A pane of up to 400 kg hangs on a yoke that can be swivelled by hand up to 90 degrees either way and locked at several angles. Two of these parts, side by side with 36 mm between them, carry the yoke's hinge on a steel disc of 146 mm diameter. The disc turns and locks, so the hinge can lie level or stand upright; a pane is swivelled with the hinge upright. From the hinge axis, the disc's flat face lies 40 mm behind, and the pane's centre is 186 mm ahead. Each part holds a pressed bush of 23 mm outside diameter on the axis. The yoke's own plates run 2 mm outside the pair and carry a 16 mm lock pin at 40 mm from the axis. The yoke's main bar swings round the hinge with its near face 60 mm from the axis. Welding may pull the pair out of line. 300 a year, for outdoor use.

With the hinge level, the pane's moment about it is 3.92 x 0.186 = 0.73 kN m. At 40 mm this puts 18 kN on the lock pin, 9 kN in each plate. In 12 mm of S355 the pin bears with 9,100 / (16 x 12) = 47 MPa.

Five 16 mm holes, 45 degrees apart on the 40 mm radius, lock the yoke straight ahead and at 45 and 90 degrees to each side. The plate's rounded front has a radius of 55 mm: 7 mm of metal outside the holes, and 5 mm of air to the bar as it swings past.

The back edge is straight and 80 mm long for welding to the disc. There the moment with the hinge level is 3.92 x 0.226 = 0.89 kN m, which gives about 35 MPa in the two plates. An upright hinge asks more. The yoke then rests on the upper plate alone and bends it sideways: 3,920 x 40 / (80 x 12² / 6) = 82 MPa. With the yoke at 90 degrees, the pane also pushes the two plates opposite ways with 0.73 / 0.048 = 15.2 kN each, which adds 15,200 x 40 / (12 x 80² / 6) = 48 MPa. The sum of 130 MPa is well below the 355 MPa at which S355 yields. The outline is laser cut; bush seat and lock holes are reamed through both plates after welding, so the pin slides freely. Zinc plating follows.

The model, in CadQuery:

```python
"""Knuckle plate."""

import math
import cadquery as cq

HEAVY = 12
PIN = 16
BIG_PIN_BUSH = 23
DISC_U = 45
SWIVEL_U = 97
SWIVEL_LOCK = 40
SWIVEL_STEP = 45
KNUCKLE = [(DISC_U + HEAVY - SWIVEL_U, -40, 0), (0, 0, 55), (DISC_U + HEAVY - SWIVEL_U, 40, 0)]

corner_x, corner_y, _ = KNUCKLE[2]
radius = KNUCKLE[1][2]

# where the line from the upper corner touches the round nose
touch = math.atan2(corner_y, corner_x) - math.acos(radius / math.hypot(corner_x, corner_y))
touch_x, touch_y = radius * math.cos(touch), radius * math.sin(touch)

result = (
    cq.Workplane("XY")
    .moveTo(corner_x, -corner_y)
    .lineTo(touch_x, -touch_y)
    .threePointArc((radius, 0), (touch_x, touch_y))
    .lineTo(corner_x, corner_y)
    .close()
    .extrude(HEAVY)
    .faces(">Z")
    .workplane(origin=(0, 0, 0))
    .hole(BIG_PIN_BUSH)
    .faces(">Z")
    .workplane(origin=(0, 0, 0))
    .polarArray(SWIVEL_LOCK, -90, SWIVEL_STEP, 5, fill=False)
    .hole(PIN)
)
```
